- One of a pair that holds a gear motor's mounting plate above a base plate, and so fixes the distance between a pinion and its gear.
- Distance between the two plates: 54 mm.
- Both plates have a pocket 16 mm in diameter and 3.5 mm deep at each pillar, round an 11 mm through hole. The base is 15 mm thick, the upper plate 8 mm.
- The pillars' axes are 48 mm apart, and 17 mm from the upper plate's edges.
- The pinion's tips pass 32 mm from each pillar's axis.
- At peak torque a pillar takes up to 4.1 kN sideways at its upper end, either way.
- The gear centres must come right without adjustment.
- 2,000 a year, indoors.

The pockets set the position, so the pillar needs a true spigot at each end and square shoulders between. All of that is turned from bar, with the shoulders 54 mm apart.

The diameter is 32 mm, just inside the 34 mm that the upper plate's edges allow. Taken as a cantilever, 4.1 kN × 54 mm = 220 N m on a section modulus of 3,200 mm³ gives 69 MPa, well within 6061-T6, so steel isn't needed.

The spigots are 15.97 mm in diameter and 3 mm long. They enter the pockets with 0.03 mm of play and stop 0.5 mm short of the bottom, so the shoulders seat first. Each end has an M10 thread 21 mm deep, which leaves solid metal between the two drillings.

The part in build123d (millimetres):

```python
"""Turn pillar."""

import collections
import math
from build123d import *

WIDTH = 768
COVER_WALL = 3
BROW_X = 470
BROW_Z = 249
BROW_SLOPE = 24
BROW_SCREW_X, BROW_SCREW_Y = 422, 125
SLOT_X = 400
LAMP_Z = 210
PORT_Z = 112
HEIGHT = 305
PLATE_T = 12
FACING_T = 3
PLATE_Z = HEIGHT - FACING_T - PLATE_T
BOSS_R = 310
BOSS_ANGLES = (29, 151, 209, 331)
HUB_BOLT_R, RIM_HOLE_R, RIM_HOLE_ANGLES = 148, 300, (57, 123, 237, 303)
BOSS_PIN_L = 2.5
DISH_SCREW_R = 103
FLOOR_Z = 25
FLOOR_T = 6
RIB = 20
RIB_Y = 125
FLOOR_TOP = FLOOR_Z + FLOOR_T
RIB_TOP = FLOOR_TOP + RIB
CASTER_X = 300
CASTER_H = 102
SEAT_T = 5
SKIM = 1
BLOCK_REACH = 27
FLANK_PIN_Y = WIDTH / 2 - COVER_WALL - BLOCK_REACH
SKIRT_SCREW_X = 200
Hatch = collections.namedtuple("Hatch", "length width screws_y spots")  # the floor's windows under both trays and both gearboxes, each shut by a cover
HATCHES = {"Belly cover": Hatch(150, 190, (70, -70), [(295, 0), (-295, 0)]), "Gearbox cover": Hatch(176, 58, (0,), [(-22, 180), (-22, -180)])}
HATCH_LAP = 8
WHEEL_D = 200
WHEEL_W = 50
TRACK = 620
AXLE_Z, WHEEL_Y = WHEEL_D / 2, TRACK / 2
WHEEL_BOLT_R = 26
GEARBOX_BOLT_R = 50
HANGER_Y = 260
HANGER_T = 20
ROD_X = 145
ROD_SINK = 5
SPIGOT_L = 9
LINEAR_BOLT_R = 21.5
BRIDGE_FOOT = 157
BRIDGE_UNDER = 211
LOAD_X = 106
LOAD_SEAT = 201
SHOULDER_THREAD = 11
TOP_PLATE_Z = 251
TOP_PLATE_T = 10
TOP_PLATE_TOP = TOP_PLATE_Z + TOP_PLATE_T
HANGER_BOLTS_X = (-42, -14, 14, 42)
DECK_X = 100
DECK_POST = 16
LEG_X = 262
LEG_BOLT = 19
LEG_BOLT_Y = 11
DECK_REAR = (-265, RIB_Y)  # its posts on the power shelf
DECK_Z = TOP_PLATE_TOP + DECK_POST
OVERRUN = 2
FIT = 0.06
PILOT = 3
BASE_Z = RIB_TOP - SKIM
BASE_T = 15
BASE_BOLTS_X = (-115, 88, 135)
BASE_TOP = BASE_Z + BASE_T
RING_H = 25.4
RING_IN_R = 72.5
RING_OUT_R = 95
RING_BOLTS = 8
LOWER_RING_Z = BASE_TOP - PILOT
DRUM_Z = LOWER_RING_Z + RING_H
DRUM_D = 214
DRUM_H = 66
DRUM_SHOULDER = 25
DRUM_SUMP = 20
DRUM_FLOOR = 15
NUT_SHOULDER = 42
GEAR_BOLT_ANGLE, RING_BOLT_ANGLE, FLAG_Z = 11.25, 33.75, 135
PINION_T = 18
GUIDE_Z = DRUM_Z - DRUM_SUMP + DRUM_FLOOR
GUIDE_H = 174
GUIDE_FOOT_T = 14
GUIDE_BOLT_R = 44.5
BUSH_T = 10
COLLAR_H = 28
COLLAR_BOLT_R = 26.5
GREASE_R = 34.5
NIPPLE_L = 5
SCREW_BOLT_R = 48
SCREW_BOLTS = 12
SCREW_Z = GUIDE_Z + GUIDE_FOOT_T + OVERRUN + BUSH_T
HUB_H = 40
HUB_FLANGE = 12
HUB_Z = PLATE_Z - HUB_H
PINION_SEAT = 13
Reducer = collections.namedtuple("Reducer", "flange pilot bolt_r shaft hub_l key key_top screw")  # 60 and 70 frame faces, DIN 6885 keys
REDUCERS = {"Lift": Reducer(60, 50, 35, 14, PINION_T, 5, 9.3, 5), "Turn": Reducer(70, 60, 37.5, 20, 28, 6, 12.8, 6)}
LIFT_FLANGE_Z = 205
TURN_FLANGE_Z = 127
BRACKET_T = 8
PILLAR_D = 32
PILLAR_SPIGOT = 16
SENSOR_X = 154
SENSOR_Y = 14
SENSOR_WALL_X = 170
SENSOR_SHELF_Z = 253
SENSOR_FOOT_X = 187
CAMERA_FOOT = 62
CAP_T = 5
CAP_SCREW_R = 12.5
SHEET_T = 4
ANGLE_T = 3
TRAY_SHEET = 2
TRAY_POST = 16
TRAY_TOP = RIB_TOP + TRAY_POST + TRAY_SHEET
BULKHEAD_FOOT_X = 378
PORT_BOLT_Y = 38
PORT_BOLT_Z = 16
SPEAKER_Y = 85
SPEAKER_Z = 218
SPEAKER_BOLT = 27
SCANNER_BOLTS_X = (-8, 22)
SCANNER_BOLT_Y = 28
DOOR_T = 5
DOOR_BOLT_Y = 128
DOOR_BOLT_Z = 24
SHELF_X = -265
SHELF_T = 5
BAY_H = 130
BAY_FOOT_X = 70
TRAY_POSTS_X = (SHELF_X + BAY_FOOT_X, SHELF_X - BAY_FOOT_X)
SHELF_Z = TRAY_TOP + BAY_H
SHELF_TOP = SHELF_Z + SHELF_T
CONTACTOR_AT, FUSE_AT, CONVERTER_AT, RESISTOR_AT, CHARGE_CONTACTOR_Y = (-300, 72), (-310, -60), (-351, 52), (-351, -55), 98
CONTACTOR_H = 44
FUSE_H = 16
TERMINAL_H = 10
POWER_BOARD = (84, 190)
POWER_BOARD_X = -194
POWER_POST = 8
CONTROL_BOARD, CONTROL_X, CONTROL_POST = (116, 156), 302, 60
COMPUTER = (96, 110, 44)
DRIVE_X = 257
DRIVE_Y = 306
DRIVE_BOLT = 70
CHARGE_POST = 40
CONTACT_TAIL = 4
Contact = collections.namedtuple("Contact", "d head pin screw groove width clip clip_t")  # grooves for DIN 6799 clips
CONTACTS = {"Charge contact": Contact(24, 6, 14, 6, 12, 1.5, 23, 1.3), "Pilot contact": Contact(12, 2.5, 8, 4, 6, 0.8, 12, 0.7)}


def tan(degrees):
    return math.tan(math.radians(degrees))


def cos(degrees):
    return math.cos(math.radians(degrees))


def sin(degrees):
    return math.sin(math.radians(degrees))


def polar(radius, degrees):
    return (radius * cos(degrees), radius * sin(degrees))


def ring_of(radius, count, start=0):
    return [polar(radius, start + k * 360 / count) for k in range(count)]


def corners(x, y):
    return [(x, y), (-x, y), (-x, -y), (x, -y)]


def brow_z(x, inset=0):
    return BROW_Z + (BROW_X - x) * tan(BROW_SLOPE) - inset / cos(BROW_SLOPE)


BROW_SCREWS = [Rot(0, 0, a) * Pos(BROW_SCREW_X, s * BROW_SCREW_Y, brow_z(BROW_SCREW_X)) * Rot(0, BROW_SLOPE, 0) for a in (0, 180) for s in (1, -1)]
SLOT_SCREWS = [Pos(SLOT_X, s * BROW_SCREW_Y, LAMP_Z) * Rot(0, 90, 0) for s in (1, -1)]
PITCH = {3: 0.5, 4: 0.7, 5: 0.8, 6: 1, 8: 1.25, 10: 1.5}
UNDER = (Align.CENTER, Align.CENTER, Align.MAX)
FLIP = Rot(180, 0, 0)


def above(points, z):
    """Places on a face that looks up; a place's z points out of the metal."""
    return [Pos(x, y, z) for x, y in points]


def below(points, z):
    return [Pos(x, y, z) * FLIP for x, y in points]


def within(frames, places):
    return [frame * place for frame in frames for place in places]


def taps(places, d, depth, blind=True, pitch=None):
    return [(place, d, depth, blind, pitch or PITCH[d]) for place in places]


def bore(places, d, depth):
    with Locations(*places):
        Cylinder(d / 2, depth, align=UNDER, mode=Mode.SUBTRACT)


def tap(holes):
    """Threads at their major diameter; a blind one is drilled three pitches deeper."""
    for place, d, depth, blind, pitch in holes:
        bore([place], d, depth)
        if blind:
            bore([place], round(d - pitch + 0.01, 1), depth + 3 * pitch)


def turned(*profile):
    """A solid of revolution about Z from corners (radius, z) or (radius, z, chamfer)."""
    with BuildPart(mode=Mode.PRIVATE) as body:
        with BuildSketch(Plane.XZ) as section:
            Polygon(*[p[:2] for p in profile], align=None)
            for r, z, size in (p for p in profile if len(p) > 2):
                chamfer(section.vertices().sort_by_distance((r, z, 0))[0], size)
        revolve(axis=Axis.Z)
    return body.part


def board_holes(size):
    """Six supports, so that a board bears the push of its plugs."""
    return [(s * (size[0] / 2 - 5), row * (size[1] / 2 - 5)) for s in (1, -1) for row in (1, 0, -1)]


TAPS = {}
SKIRT_SPOTS = corners(SKIRT_SCREW_X, FLANK_PIN_Y)
DRIVE_SPOTS = [(x + s * DRIVE_BOLT, y) for x, y in corners(DRIVE_X, DRIVE_Y) for s in (1, -1)]
STAND_SPOTS = [(0, CAMERA_FOOT), (0, -CAMERA_FOOT)]
HATCH_HOLES = {name: [(s * (hatch.length / 2 + HATCH_LAP), y) for s in (1, -1) for y in hatch.screws_y] for name, hatch in HATCHES.items()}
HATCH_SPOTS = [(x + u, y + v) for name, hatch in HATCHES.items() for x, y in hatch.spots for u, v in HATCH_HOLES[name]]
TAPS["Floor"] = taps(above(SKIRT_SPOTS, FLOOR_T), 5, FLOOR_T, False) + taps(above(DRIVE_SPOTS + STAND_SPOTS + HATCH_SPOTS, FLOOR_T), 4, FLOOR_T, False)
TRAY_BOLTS_X = (CONTROL_X - 45, CONTROL_X + 45)
RIB_BOLTS_X = (*TRAY_POSTS_X, *TRAY_BOLTS_X, BULKHEAD_FOOT_X, -BULKHEAD_FOOT_X)
TAPS["Rib"] = taps(above([(x, 0) for x in BASE_BOLTS_X], RIB - SKIM), 10, RIB - SKIM, False) + taps(above([(x, 0) for x in RIB_BOLTS_X], RIB), 6, RIB, False)
SEAT_H = CASTER_H - FLOOR_TOP + SEAT_T
LEG_FEET = [(LEG_BOLT, LEG_BOLT_Y), (LEG_BOLT, -LEG_BOLT_Y)]
TAPS["Caster seat"] = taps(above([(LEG_X - CASTER_X + x, y) for x, y in LEG_FEET], SEAT_H), 5, SEAT_T, False)
OUTWARD = Rot(-90, 0, 0)
OUTPUT_L = WHEEL_Y - WHEEL_W / 2 - HANGER_Y
HANGER_H = BRIDGE_UNDER - AXLE_Z
LINEAR_SPOTS = [(s * ROD_X + x, y) for s in (1, -1) for x, y in ring_of(LINEAR_BOLT_R, 4, 45)]
TAPS["Wheel gear motor"] = taps(above(ring_of(GEARBOX_BOLT_R, 4, 45), 0), 8, 18, False)
TAPS["Wheel output"] = taps(above(ring_of(WHEEL_BOLT_R, 6), OUTPUT_L), 8, 15, False)
TAPS["Hanger"] = taps([Pos(x, HANGER_H, HANGER_T / 2) * OUTWARD for x in HANGER_BOLTS_X], 8, 21)
TAPS["Bridge"] = taps(below(LINEAR_SPOTS, 0), 5, 10) + taps(above([(LOAD_X, 0), (-LOAD_X, 0)], LOAD_SEAT - BRIDGE_FOOT), 6, SHOULDER_THREAD + 2)
ROD_L, POST_L = TOP_PLATE_Z - RIB_TOP + ROD_SINK, TOP_PLATE_Z - FLOOR_TOP
TAPS["Guide rod"] = taps([Pos(0, 0, ROD_L + SPIGOT_L)], 8, 29) + taps([FLIP], 8, 18)
TAPS["Post"] = taps([Pos(0, 0, POST_L + SPIGOT_L)], 8, 29) + taps([FLIP], 8, 18)
TAPS["Top plate"] = taps(above([(DECK_X, 0), (-DECK_X, 0)], TOP_PLATE_T), 5, TOP_PLATE_T, False)
PILLAR_L = {"Lift": LIFT_FLANGE_Z - BASE_TOP, "Turn": TURN_FLANGE_Z - BRACKET_T - BASE_TOP}
GUARD_SPOTS = [(x, s * y) for x, y in ((-125, 100), (156, 56)) for s in (1, -1)]
SENSOR_SPOTS = [(SENSOR_FOOT_X, 16), (SENSOR_FOOT_X, -16)]
INNER_SPOTS, OUTER_SPOTS = ring_of(RING_IN_R, RING_BOLTS), ring_of(RING_OUT_R, RING_BOLTS, RING_BOLT_ANGLE)
GEAR_SPOTS, SCREW_SPOTS = ring_of(RING_OUT_R, RING_BOLTS, GEAR_BOLT_ANGLE), ring_of(SCREW_BOLT_R, SCREW_BOLTS)
GUIDE_SPOTS, COLLAR_SPOTS = ring_of(GUIDE_BOLT_R, 8, 22.5), ring_of(COLLAR_BOLT_R, 6)
REDUCER_SPOTS = {name: ring_of(size.bolt_r, 4, 45) for name, size in REDUCERS.items()}
FLAG_PLACE = Pos(DRUM_D / 2, 0, FLAG_Z - DRUM_Z) * Rot(0, 90, 0)
SCREW_L = HUB_Z + PILOT - SCREW_Z
TAPS["Lift base"] = (taps(above(OUTER_SPOTS, BASE_T - PILOT), 6, BASE_T - PILOT, False)
                     + taps(above(SENSOR_SPOTS, BASE_T), 5, BASE_T, False) + taps(above(GUARD_SPOTS, BASE_T), 6, BASE_T, False))
TAPS["Drum"] = (taps(below(INNER_SPOTS, 0) + below(GEAR_SPOTS, DRUM_SHOULDER) + above(OUTER_SPOTS, DRUM_H), 6, 14)
                + taps(below(GUIDE_SPOTS, -DRUM_SUMP), 8, DRUM_FLOOR, False) + taps([FLAG_PLACE], 6, 12))
TAPS["Guide"] = taps(above(COLLAR_SPOTS, GUIDE_H), 5, 14)
NIPPLE_SEATS = above([(0, GREASE_R), (0, -GREASE_R)], COLLAR_H)
TAPS["Stop collar"] = taps(NIPPLE_SEATS, 6, NIPPLE_L + 2)
TAPS["Ball screw"] = taps(below(SCREW_SPOTS, 0) + above(SCREW_SPOTS, SCREW_L), 6, 17, False)
TAPS["Ball nut"] = taps(below(INNER_SPOTS, 0), 6, 15, False) + taps(above(GEAR_SPOTS, NUT_SHOULDER), 6, 12, False)
for unit, size in REDUCERS.items():
    TAPS[f"{unit} gear motor"] = taps(above(REDUCER_SPOTS[unit], 0), 5, 10, False)
    TAPS[f"{unit} pillar"] = taps([Pos(0, 0, PILLAR_L[unit] + PILOT), Pos(0, 0, -PILOT) * FLIP], 10, 21)
    TAPS[f"{unit} shaft"] = taps([Pos(0, 0, PINION_SEAT + size.hub_l - 0.5)], size.screw, 12, False)
SENSOR_H = SENSOR_SHELF_Z - BASE_TOP
SENSOR_SEATS = [*above([(SENSOR_X, SENSOR_Y), (SENSOR_X, -SENSOR_Y)], SENSOR_H), Pos(SENSOR_WALL_X - ANGLE_T / 2, 0, FLAG_Z - BASE_TOP) * Rot(0, -90, 0)]
TAPS["Sensor bracket"] = taps(SENSOR_SEATS, 12, ANGLE_T, False, 1)
BOSS_SPOTS, RIM_SPOTS = [polar(BOSS_R, a) for a in BOSS_ANGLES], [polar(RIM_HOLE_R, a) for a in RIM_HOLE_ANGLES]
HUB_SPOTS, DISH_SPOTS = ring_of(HUB_BOLT_R, 4), ring_of(DISH_SCREW_R, 6)
HUB_LIP = 2
TAPS["Hub"] = taps(above(HUB_SPOTS, HUB_H), 8, HUB_FLANGE, False) + taps(above(DISH_SPOTS, HUB_H + HUB_LIP), 3, 8)
BOSS_SEAT = PLATE_T - BOSS_PIN_L - 0.5
TAPS["Plate"] = taps(above(RIM_SPOTS, PLATE_T), 10, PLATE_T, False) + taps(below(BOSS_SPOTS, 0), 6, BOSS_SEAT, False)  # for lifting eyes and bosses
CAP_SPOTS = [(0, CAP_SCREW_R), (0, -CAP_SCREW_R)]
TAPS["Mast cap"] = taps(above(CAP_SPOTS, CAP_T), 3, CAP_T, False)
BULKHEAD_X = SLOT_X - COVER_WALL
BULKHEAD_PLACE = Pos(BULKHEAD_X, 0, RIB_TOP)
FORWARD = Rot(0, 90, 0)
PORT_SEATS = [Pos(BULKHEAD_X, y, PORT_Z + z) * FORWARD for y, z in corners(PORT_BOLT_Y, PORT_BOLT_Z)]
SPEAKER_PLACE = Pos(BULKHEAD_X - SHEET_T, SPEAKER_Y, SPEAKER_Z) * Rot(0, -90, 0)
SPEAKER_SEATS = within([SPEAKER_PLACE], above(corners(SPEAKER_BOLT, SPEAKER_BOLT), 0))
DOOR_SEATS = [Pos(BULKHEAD_X, y, PORT_Z + z) * FORWARD for y, z in corners(DOOR_BOLT_Y, DOOR_BOLT_Z)]
COVER_SEATS = [p * Pos(0, 0, -COVER_WALL) for p in BROW_SCREWS[:2] + SLOT_SCREWS]
TAPS["Bulkhead"] = taps(within([BULKHEAD_PLACE.inverse()], COVER_SEATS + PORT_SEATS + SPEAKER_SEATS), 4, SHEET_T, False)
TAPS["Rear bulkhead"] = [hole for seats, d in ((COVER_SEATS, 4), (DOOR_SEATS, 5)) for hole in taps(within([BULKHEAD_PLACE.inverse()], seats), d, SHEET_T, False)]
SCANNER_SPOTS = [(x, s * SCANNER_BOLT_Y) for x in SCANNER_BOLTS_X for s in (1, -1)]
TAPS["Scanner"] = taps(below(SCANNER_SPOTS, 0), 5, 8, False)
CONTACT_BACK = Pos(0, 0, -CONTACT_TAIL) * FLIP
CONTACTOR_EARS, CONTACTOR_POLES = [(0, 25), (0, -25)], [(10, 0), (-10, 0)]
DOOR_EARS = [(x - CHARGE_CONTACTOR_Y, y) for x, y in CONTACTOR_EARS]
TAPS |= {name: taps([CONTACT_BACK], size.screw, size.screw + 6) for name, size in CONTACTS.items()}
TAPS["Battery door"] = taps(above(corners(PORT_BOLT_Y, PORT_BOLT_Z) + DOOR_EARS, DOOR_T), 4, DOOR_T, False)
POWER_SPOTS = [(POWER_BOARD_X + x, y) for x, y in board_holes(POWER_BOARD)]
FUSE_EARS, FUSE_POLES = [(0, 33), (0, -33)], [(0, 15), (0, -15)]
CONVERTER_EARS, RESISTOR_EARS = [(0, 54), (0, -54)], [(18.5, 17.5), (-18.5, -17.5)]
SWITCHGEAR_SPOTS = [(at[0] + x, at[1] + y) for at, ears in ((CONTACTOR_AT, CONTACTOR_EARS), (FUSE_AT, FUSE_EARS), (CONVERTER_AT, CONVERTER_EARS), (RESISTOR_AT, RESISTOR_EARS)) for x, y in ears]
TAPS["Power shelf"] = (taps(above([(x - SHELF_X, y) for x, y in POWER_SPOTS], SHELF_T), 3, SHELF_T, False)
                       + taps(above([(x - SHELF_X, y) for x, y in SWITCHGEAR_SPOTS], SHELF_T), 4, SHELF_T, False)
                       + taps(above([(DECK_REAR[0] - SHELF_X, s * DECK_REAR[1]) for s in (1, -1)], SHELF_T), 5, SHELF_T, False))
TAPS["Contactor"] = taps(above(CONTACTOR_POLES, CONTACTOR_H), 5, 10, False)
TAPS["Main fuse"] = taps(above(FUSE_POLES, FUSE_H), 5, 10, False)
TAPS["Power terminal"] = taps([Pos(0, 0, TERMINAL_H)], 5, TERMINAL_H - 1, False)
CONTROL_HOLES = board_holes(CONTROL_BOARD)
COMPUTER_SPOTS = corners(30, COMPUTER[1] / 2 + 7)
TAPS["Electronics tray"] = taps(above(CONTROL_HOLES, SHEET_T), 3, SHEET_T, False) + taps(above(COMPUTER_SPOTS, SHEET_T), 4, SHEET_T, False)
SPACERS = {"Deck spacer": (5, 8, DECK_POST, 8), "Rear deck spacer": (5, 8, DECK_Z - SHELF_TOP, 6), "Charge spacer": (4, 7, CHARGE_POST, 5),
           "Tray spacer": (6, 10, TRAY_POST, 12), "Power spacer": (3, 5.5, POWER_POST, 4), "Control spacer": (3, 5.5, CONTROL_POST, 4)}  # thread, flats, length, stud
for spacer, (thread, flats, length, stud) in SPACERS.items():
    TAPS[spacer] = taps([Pos(0, 0, length)], thread, min(2.6 * thread, length - 1.5), False)
name = "Turn"

spigot, length = (PILLAR_SPIGOT - FIT / 2) / 2, PILLAR_L[name]
with BuildPart() as bar:
    add(turned((0, -PILOT), (spigot, -PILOT, 0.5), (spigot, 0), (PILLAR_D / 2, 0, 0.5), (PILLAR_D / 2, length, 0.5), (spigot, length), (spigot, length + PILOT, 0.5), (0, length + PILOT)))
    tap(TAPS[f"{name} pillar"])

result = bar.part
```
